A six-station crystal carousel in a vacuum sensor head is turned by a pawl with a 6 mm stroke, two strokes to a station, and needs the toothed piece that sits on its spindle. Angles are from the stroke's direction, about the spindle: the spindle is 5.96 mm across with two flats 4.70 mm apart, parallel to the stroke at rest and 2.46 mm long above their shoulder, and an M3 end screw with a 7 mm washer clamps down on the piece. The pawl's tip meets a tooth at 120°, 8.9 mm from the axis, with up to 87 N and leaves it at 90°, while a sprung 7 mm roller centres the carousel from −76.4°, its own centre 12.11 mm out at rest. Crystals sit 26 mm from the axis with 1 mm of aiming margin, everything runs dry, and we make 200 heads a year.

Two strokes for 60° means twelve teeth. Their driving faces are radial and their backs slope, so the pawl pushes one way and rides over on its return. The tips, rounded 0.2 mm, stand about 9.9 mm from the axis. Adjacent tips are 2 × 9.9 × sin 15° = 5.1 mm apart, so a 6 mm stroke lets the pawl drop behind the next one. The roller settles in the same gaps.

The window is 4.74 mm across the spindle's flats, 0.04 mm of play. That is 0.02 / 1.83 = 0.011 rad, or 0.28 mm at the crystal, well inside the 1 mm margin.

The drive torque, 87 N × 8.9 mm, puts about 210 N on each flat's edge. With dry rubbing at the teeth, that calls for hardened 440C. Wire erosion cuts the profile and finishes the window accurately in hard steel. At 2.66 mm thick, the piece stands 0.2 mm above the spindle's end, so the screw clamps it and not the spindle.

The part in CadQuery (millimetres):

```python
"""Ratchet."""

import math

import cadquery as cq

PLAY = 0.04
PLATE_T = 2.66  # thickness of the ratchet
SPINDLE_D = 6
SPINDLE_FLATS = 4.7
RATCHET_TEETH = 12
RATCHET_TIP = 10.2
RATCHET_ROOT = 7.1
TOOTH_R = 0.2
RATCHET_BORE = (SPINDLE_D + PLAY, SPINDLE_FLATS + PLAY)
BORE_R = 0.5


def ratchet_corners():
    angles = [2 * math.pi / RATCHET_TEETH * k for k in range(RATCHET_TEETH)]
    return [(r * math.cos(a), r * math.sin(a)) for a in angles for r in (RATCHET_TIP, RATCHET_ROOT)]


bore = cq.Workplane("XY").rect(*RATCHET_BORE).extrude(PLATE_T).edges("|Z").fillet(BORE_R)

ratchet = (
    cq.Workplane("XY")
    .polyline(ratchet_corners())
    .close()
    .extrude(PLATE_T)
    .edges("|Z")
    .fillet(TOOTH_R)
    .cut(bore)
)

result = ratchet
```
